Under each rotor of a small quadcopter a drum houses the gears, open at the bottom; this part closes it and keeps fingers out. Heights are from the drum's lower rim, positions from the rotor axis. The drum's outline is a 9.3 mm radius centred 0.8 mm inboard, running into a 5.3 mm radius centred 8.2 mm inboard, with a 1 mm wall. A 12.1 mm gear wheel hangs 1.5 mm below the rim, and its shaft's 2.8 mm head 2.1 mm below. A 4.7 mm pinion, 7.8 mm inboard, hangs 1.9 mm below. The 7 mm motor above it has its face 1.3 mm above the rim and must be kept from dropping, with 3 N in a crash. When a propeller is pressed on, the shaft pushes down with 60 N, while a finger backs this part. Flat seats at rim height have a 1.1 mm pilot 10.1 mm outboard and a 1.6 mm through hole 15.4 mm inboard. We need 400,000 a year.

Besides closing the drum, this part backs the shaft and holds the motor, so its inside matters most. It is moulded in ABS, parted at the rim, and everything inside draws straight up.

A thrust pad 2.2 mm across stands 0.1 mm below the shaft's head. It bears 60 / 3.8 = 16 MPa while a propeller goes on, well below ABS's yield. Crossed ribs, 0.9 mm wide at the top, spread that push into the floor, which the finger backs.

Two posts rise on either side of the pinion to 0.05 mm below the motor's face. They start 2.75 mm from the pinion's axis, 0.4 mm clear of its teeth.

The wall is about 1 mm and the cover 4.4 mm deep. Four tabs rise 1.1 mm into the drum with 0.07 mm of play and centre the cover before any screw goes in.

A lug outboard and a flat tab inboard take one screw each. The lug's is sunk; the tab is 1 mm thick.

The model, in build123d:

```python
"""Gear cover, where it sits on the craft: z is the height above the floor, with the drum's lower rim at z = 25.8, and x points outboard from the rotor axis."""

import math
from build123d import *

WALL = 1.0
TIP_SCREW = -15.4
CLEAR = 1.6
HEAD_ROOM = 3.0
TIP_SEAT = 24.8
LUG_SEAT = 24.5
DRUM_X, DRUM_R = -0.8, 9.3
CHIN_X, CHIN_R = -8.2, 5.3
DRUM_BOTTOM = 21.4
DRUM_SEAM = 25.8
LUG_X = 10.1
LUG_W = 4.8
LUG_BOTTOM = 22.6
MODULE = 0.3
PINION_Z = 13
WHEEL_Z = 39
MOTOR_X = -MODULE * (PINION_Z + WHEEL_Z) / 2
MOTOR_FACE = 27.1
WHEEL_BOTTOM = 24.3
SHAFT_HEAD = (2.8, 0.6)
THRUST_PAD = WHEEL_BOTTOM - SHAFT_HEAD[1] - 0.1  # on the gear cover: it backs the shaft while a propeller is pressed on


def lean(degrees):
    return math.tan(math.radians(degrees))


def polar(angle, radius, z=0.0):
    return Vector(radius * math.cos(math.radians(angle)), radius * math.sin(math.radians(angle)), z)


def pin(d, z0, z1, at=(0, 0), draft=0.7):
    """A boss or core pin, d across at z0, that narrows toward z1 (or widens, with a negative draft)."""
    plane, long = Plane((*at, z0), x_dir=(1, 0, 0), z_dir=(0, 0, z1 - z0)), abs(z1 - z0)
    return Solid.make_cone(d / 2, d / 2 - long * lean(draft), long, plane) if draft else Solid.make_cylinder(d / 2, long, plane)


def frame(x0, x1, y0, y1, z, r=0.0):
    """A level rectangle with round corners."""
    wire = Wire.make_polygon([(x0, y0, z), (x1, y0, z), (x1, y1, z), (x0, y1, z)])
    return wire.fillet_2d(r, wire.vertices()) if r else wire


def pad(x0, x1, y0, y1, z0, z1, r=0.0, draft=1.0):
    """A rib, pad or pocket with these sizes at z0, that narrows toward z1 (or widens, with a negative draft)."""
    (x0, x1), (y0, y1), less = sorted((x0, x1)), sorted((y0, y1)), abs(z1 - z0) * lean(draft)
    if not draft:
        return Solid.extrude(Face(frame(x0, x1, y0, y1, z0, r)), (0, 0, z1 - z0))
    return Solid.make_loft([frame(x0, x1, y0, y1, z0, r), frame(x0 + less, x1 - less, y0 + less, y1 - less, z1, r and max(r - less, 0.1))], ruled=True)


def teardrop(z, less=0.0, chin=CHIN_X):
    """The plan of the drum: a circle round the wheel that runs out over the pinion."""
    big, small = DRUM_R - less, CHIN_R - less
    angle = 90 + math.degrees(math.asin((big - small) / (DRUM_X - chin)))
    a, b = (lambda t: Vector(DRUM_X, 0, z) + polar(t, big)), (lambda t: Vector(chin, 0, z) + polar(t, small))
    return Wire([Edge.make_three_point_arc(a(-angle), a(0), a(angle)), Edge.make_line(a(angle), b(angle)),
                 Edge.make_three_point_arc(b(angle), b(180), b(-angle)), Edge.make_line(b(-angle), a(-angle))])


def both_sides(*shapes):
    return [*shapes, *(s.mirror(Plane.XZ) for s in shapes)]


def cover_tab(z0, z1):
    """The flat tab inboard, which takes a screw."""
    return pad(TIP_SCREW - 2.2, CHIN_X - 2, -2.2, 2.2, z0, z1, 2.1)


def counterbore(at, seat, bottom, top):
    return pin(HEAD_ROOM, seat, bottom, at, -0.7).fuse(pin(CLEAR, seat - 0.1, top, at, 0))


def lug(z0, z1, draft):
    return pad(DRUM_X + DRUM_R - 3.2, LUG_X + LUG_W / 2, -LUG_W / 2, LUG_W / 2, z0, z1, LUG_W / 2 - 0.1, draft)


knee, chin = DRUM_SEAM - 1.1, CHIN_X + 2.7
with BuildPart() as cover:
    add(Solid.make_loft([teardrop(DRUM_SEAM, 0.06), teardrop(knee, 0.1), teardrop(DRUM_BOTTOM + 0.5, 0.3, chin + 0.1), teardrop(DRUM_BOTTOM, 0.75, chin + 0.1)], ruled=True))
    add([lug(DRUM_SEAM, LUG_BOTTOM, 0.7), cover_tab(DRUM_SEAM, TIP_SEAT)])
    hollow = Solid.make_loft([teardrop(DRUM_SEAM, WALL), teardrop(knee + 0.45, WALL + 0.12), teardrop(DRUM_BOTTOM + WALL, WALL + 0.35, chin)], ruled=True)
    # the thrust pad on crossed ribs, and two posts that keep the motor up in its sleeve
    ribs = [pad(-long, long, -wide, wide, THRUST_PAD - 0.15, DRUM_BOTTOM, draft=-1) for long, wide in ((15, 0.45), (0.45, 15))]
    post = lambda y1, z1, draft: pad(MOTOR_X - 0.5, MOTOR_X + 0.5, 2.75, y1, DRUM_SEAM, z1, draft=draft)
    add(hollow.cut(*ribs, pin(2.2, THRUST_PAD, DRUM_BOTTOM, draft=-1), *both_sides(post(7, DRUM_BOTTOM, -0.6))), mode=Mode.SUBTRACT)
    add(both_sides(post(4.15, MOTOR_FACE - 0.05, 1)))
    # four tabs that centre it in the drum
    for angle in (-112, -60, 60, 112):
        place = Location((DRUM_X, 0, 0), (0, 0, angle))
        add([place * pad(7.3, DRUM_R - 0.7, -0.9, 0.9, DRUM_BOTTOM + 0.8, DRUM_SEAM, draft=0.6), place * pad(7.34, DRUM_R - WALL - 0.07, -0.86, 0.86, DRUM_SEAM, DRUM_SEAM + 1.1, draft=1)])
    add([counterbore((LUG_X, 0), LUG_SEAT, LUG_BOTTOM - 2, DRUM_SEAM), pin(CLEAR, TIP_SEAT, DRUM_SEAM, (TIP_SCREW, 0), 0)], mode=Mode.SUBTRACT)

result = cover.part
```
